A robot's obstacle scanner looks out through a slot across the front of its skirt, and this piece closes the slot's top and ties the skirt above it to the slot's back wall. Taking the drive axle's middle as datum, the skirt's inside is 497 wide, bowed to 898.5 radius with 43.5 corners, its nose 478.5 ahead and its lower edge 212 above the floor; the back wall, of 1.5 mm 5052-H32 aluminium like the skirt, ends at that height too, its front face 424 ahead in the middle and sweeping back to 388 at both sides. The scanner's head reaches 206 high, the only loads are knocks passed on by the skirt, splashes are common, and we need 100 a year.

With the slot cut right across the nose, the skirt's lower edge has nothing under it. A flat plate fixed to both skirt and back wall holds it in shape. I use 1.5 mm 5052-H32 aluminium, the skirt's own sheet, which welds readily, and laser cut it with no bends.

The front edge is the skirt's inside outline, so the plate itself sets the bow while it is welded. Its underside lies flush with the skirt's edge at 212 mm, 6 above the scanner.

The back edge is one straight cut 382 mm ahead of the axle. That is about 4 mm behind the wall's swept ends and some 40 behind its middle, so the wall has plate over it along its whole length. There are no holes through which drips could fall onto the scanner.

CAD program (FreeCAD, mm):

```python
"""Slot roof. y = 0 is over the drive axle and the robot's front is toward -y; z = 0 is the plate's underside, 212 above the floor."""

import math
import FreeCAD as App
import Part
from FreeCAD import Vector

HALF_W = 250
HALF_L = 480  # from the axle to the outside of the skirt's nose
BOW_R = 900
BOW_ANGLE = 13.5
CORNER_R = 45
SHEET_T = 1.5  # this plate and the skirt
SLOT_END_Y = -388


def rounded(path, radii):
    """Edges of a polyline whose corners are rounded."""
    edges, at = [], path[0]
    for before, corner, after, r in zip(path, path[1:], path[2:], radii):
        a, b = (corner - before).normalize(), (after - corner).normalize()
        half = a.getAngle(b) / 2
        back = r * math.tan(half)
        start, end = corner - a * back, corner + b * back
        middle = corner + (b - a).normalize() * (r / math.cos(half) - r)
        edges += [Part.LineSegment(at, start).toShape(), Part.Arc(start, middle, end).toShape()]
        at = end
    return [*edges, Part.LineSegment(at, path[-1]).toShape()]


def bow(inset, to_y):
    """Corners of the bowed front, inset from the skirt's outside, with its sides running back to to_y."""
    angle = math.radians(BOW_ANGLE)
    x, tip = HALF_W - inset, BOW_R - HALF_L - (BOW_R - inset) / math.cos(angle)
    corner = tip + x * math.tan(angle)
    return [Vector(-x, to_y, 0), Vector(-x, corner, 0), Vector(0, tip, 0), Vector(x, corner, 0), Vector(x, to_y, 0)]


def bow_radii(inset):
    return CORNER_R - inset, BOW_R - inset, CORNER_R - inset


def bow_face(inset, to_y):
    corners = bow(inset, to_y)
    edges = rounded(corners, bow_radii(inset))
    edges.append(Part.LineSegment(corners[-1], corners[0]).toShape())
    return Part.Face(Part.Wire(edges))


roof = bow_face(SHEET_T, SLOT_END_Y + 6).extrude(Vector(0, 0, SHEET_T))

result = roof
Part.show(result)
```
